Sixty a year are needed of a weatherproof housing for a zoom camera, two to each robot. The camera block is 40 x 40 mm and 85 mm long, centred on the lens axis. At its front it has a lamp carrier 88 mm wide and 24 mm high, its ends half-round with a 12 mm radius, centred 6 mm above that axis. It hangs on a flat front plate, not on the housing, and its cable leaves through a flat back plate and needs room to bend. Both plates take M4 screws at x = ±44, z = 26 and x = ±28, z = -28 from the lens axis, follow the housing's outline, and seal on a rubber gasket 1.5 mm thick that should be squeezed to 1.2 mm. The housing stands on a 6.35 mm shelf 35 mm below the axis, by four M5 screws at x = ±12, 45 and 70 mm from its back end. It meets rain, dust and knocks.

A tube open at both ends lets the camera go in from the front and the cable be reached from behind. I mill it from 6061-T6 billet, 104 x 68 mm and 124 mm long, which leaves 39 mm behind the block for the cable.

The cavity is cut half from each end, so the cutter reaches 62 mm and not 124. Its corners have 9 mm radii, which allow a stout cutter at that depth. It is 92 mm wide at the lamps, 2 mm clear of the carrier on each side, and narrows at the corners to leave metal round the M4 threads.

Each mouth has a ledge 3 mm wide and 1.2 mm deep. The plate closes metal to metal, so the ledge sets the gasket's squeeze and not the fitter's hand.

The floor is 9 mm thick for the M5 threads. They break through into the cavity, so those screws need sealant.

The model, in build123d:

```python
"""Zoom camera body."""

from math import acos, sin, tan
from build123d import *

PX = (1, 0, 0)
PY = (0, 1, 0)
NY = (0, -1, 0)
NZ = (0, 0, -1)
SIDES = (1, -1)


def grid(firsts, seconds):
    return [(a, b) for a in firsts for b in seconds]


def both(*sizes):
    return [side * size for size in sizes for side in SIDES]


CAMERA = [(52, 33, 10), (-52, 33, 10), (-52, -5, 10), (-32, -35, 10), (32, -35, 10), (52, -5, 10)]
CAMERA_ROOM = [(30, 27, 9), (-30, 27, 9), (-46, 15, 9), (-46, -3, 9), (-18, -26, 9), (18, -26, 9), (46, -3, 9), (46, 15, 9)]
GASKET_GAP = 1.2
GASKET_W = 3
CAMERA_FOOT = 35
ZOOM_L = 124
FACE_SCREWS = grid(both(44), [26]) + grid(both(28), [-28])
CAMERA_FOOT_SCREWS = grid(both(12), (45, 70))
HANGING = (Align.CENTER, Align.CENTER, Align.MAX)


def at_y(y, points):
    return [(x, y, z) for x, z in points]


def at_z(z, points):
    return [(x, y, z) for x, y in points]


def facing(way, at=(0, 0, 0)):
    """The place at a point whose z axis points that way."""
    return Plane(at, x_dir=PY if way[0] else PX, z_dir=way).location


def closed(arcs):
    """A face from corners and three-point arcs, joined by straight lines."""
    edges = []
    for this, after in zip(arcs, arcs[1:] + arcs[:1]):
        if len(this) == 3:
            edges.append(Edge.make_three_point_arc(*this))
        if (this[-1] - after[0]).length > 1e-6:
            edges.append(Edge.make_line(this[-1], after[0]))
    return Face(Wire(edges))


def outline(*corners):
    """A face through corners (x, y), rounded where a radius follows."""
    points, arcs = [Vector(*c[:2]) for c in corners], []
    for k, (corner, p) in enumerate(zip(corners, points)):
        if len(corner) == 2:
            arcs.append([p])
            continue
        a, b, r = (points[k - 1] - p).normalized(), (points[(k + 1) % len(points)] - p).normalized(), corner[2]
        half = acos(a.dot(b)) / 2
        arcs.append([p + a * (r / tan(half)), p + (a + b).normalized() * (r / sin(half) - r), p + b * (r / tan(half))])
    return closed(arcs)


def holes(points, way, diameter, depth):
    """Holes into the face that looks that way. One at a thread's size is tapped."""
    with Locations(*[facing(way, p) for p in points]):
        Cylinder(diameter / 2, depth, align=HANGING, mode=Mode.SUBTRACT)


def camera_body(length, floor):
    with BuildPart() as body:
        with BuildSketch(Plane.XZ):
            add(outline(*CAMERA))
        extrude(amount=-length)
        with BuildSketch(Plane.XZ.offset(-length)):
            add(outline(*CAMERA_ROOM))
        extrude(amount=length - floor, mode=Mode.SUBTRACT)
        for mouth in [length] if floor else [0, length]:
            with BuildSketch(Plane.XZ.offset(-mouth)):  # the gasket's ledge
                add(outline(*CAMERA_ROOM))
                offset(amount=GASKET_W)
            extrude(amount=GASKET_GAP, both=True, mode=Mode.SUBTRACT)
        holes(at_y(length, FACE_SCREWS), PY, 4, 13)
    return body.part


blank = camera_body(ZOOM_L, 0)
with BuildPart() as body:
    add(blank)
    holes(at_y(0, FACE_SCREWS), NY, 4, 13)
    holes(at_z(-CAMERA_FOOT, CAMERA_FOOT_SCREWS), NZ, 5, 10)

result = body.part
```
